- Holds a rail vibrator's magnet on a swinging counterweight, and takes the upper end of one isolating leaf.
- Datum: the magnet's back face (x = 0), middle of the width, counterweight's top (z = 0); mm.
- Magnet: core 24 wide, from z = 3 to 51; blind M4 threads at z = 15 and 39, 6.5 deep. It pulls away from the mount with up to 70 N, at z = 27.
- Leaf: clamped on the far face by two M4 screws at y = ±9, z = 19, over a spacer 30 wide and 11 high.
- Counterweight: 42 wide; M4 screws come up at x = 5, y = ±15.5.
- Another block starts at x = 25; the leaf's clamp and screw heads need 8 of that.
- Extra mass is welcome here.
- Needed: 100 a year.

Three sets of screws meet in one small block, from two directions. I mill it from S235, 13 x 42 x 50 mm, as wide as the counterweight and reaching almost to the core's top. Steel adds useful mass.

The leaf's spacer covers the lower magnet screw. Both heads are therefore sunk 6 mm, and the magnet goes on before the leaf. The 7 mm left under the heads lets a 12 mm screw reach 5 mm into the core, 1.5 mm short of the thread's end.

The leaf's threads are 9 mm deep, and their drill holes stop 2.6 mm before the magnet's side. The block is well inside the 17 mm of room.

The pull tips the block about its edge at the magnet: 70 × 27 / 5 = 378 N, or 189 N on each foot screw, light work for an M4 in steel. Their threads are 11 mm deep.

CAD program (FreeCAD, mm):

```python
"""Coil mount."""

import FreeCAD as App
import Part
from FreeCAD import Vector

PITCH = {3: 0.5, 4: 0.7, 5: 0.8, 6: 1, 8: 1.25}
TAP_DRILL = {3: 2.5, 4: 3.3, 5: 4.2, 6: 5, 8: 6.8}
CLEARANCE = {3: 3.4, 4: 4.5, 5: 5.5, 6: 6.6, 8: 9}
RECESS = {3: 6, 4: 8, 5: 10, 6: 11, 8: 15}
SUPPORT_Z = 240
INLINE_W = 42
INLINE_BASE_T = 12
COUNTER_Z = (255, 280)
STRIP_LEAF_FREE = 42
STRIP_LEAF_GRIP = 11
STRIP_LEAF_Y = 9
STRIP_LEAF_SPAN = STRIP_LEAF_FREE + STRIP_LEAF_GRIP
SOFT_LEAF_Z = SUPPORT_Z + INLINE_BASE_T / 2
MOUNT_Y = 15.5
LEAF_THREAD = 9
M4_SINK = 6
CORE_Z = 307
CORE_SCREW = 12
COIL_MOUNT_L, COIL_MOUNT_H, COIL_MOUNT_SCREW = 13, 50, 5
DOWN = Vector(0, 0, -1)
RIGHT = Vector(1, 0, 0)


def drilled(point, way, diameter, depth):
    """A hole's cylinder, sunk from a point on a face that looks this way."""
    return Part.makeCylinder(diameter / 2, depth, point, way * -1)


def tapped(point, way, size, depth):
    """A blind thread, and the tap drill's hole two pitches beyond it."""
    thread = drilled(point, way, size, depth)
    return thread.fuse(drilled(point, way, TAP_DRILL[size], depth + 2 * PITCH[size]))


def counterbored(point, way, size, sink, depth):
    hole = drilled(point, way, CLEARANCE[size], depth)
    return hole.fuse(drilled(point, way, RECESS[size], sink))


def leaf_threads(way, x, z):
    return [tapped(Vector(x, s * STRIP_LEAF_Y, z), way, 4, LEAF_THREAD) for s in (-1, 1)]


mount = Part.makeBox(COIL_MOUNT_L, INLINE_W, COIL_MOUNT_H, Vector(0, -INLINE_W / 2, 0))

holes = []
for s in (-1, 1):
    point = Vector(COIL_MOUNT_L, 0, CORE_Z + s * CORE_SCREW - COUNTER_Z[1])
    holes.append(counterbored(point, RIGHT, 4, M4_SINK, COIL_MOUNT_L))
holes += leaf_threads(RIGHT, COIL_MOUNT_L, SOFT_LEAF_Z + STRIP_LEAF_SPAN - COUNTER_Z[1])
for s in (-1, 1):
    holes.append(tapped(Vector(COIL_MOUNT_SCREW, s * MOUNT_Y, 0), DOWN, 4, 11))

for hole in holes:
    mount = mount.cut(hole)

result = mount.removeSplitter()
Part.show(result)
```
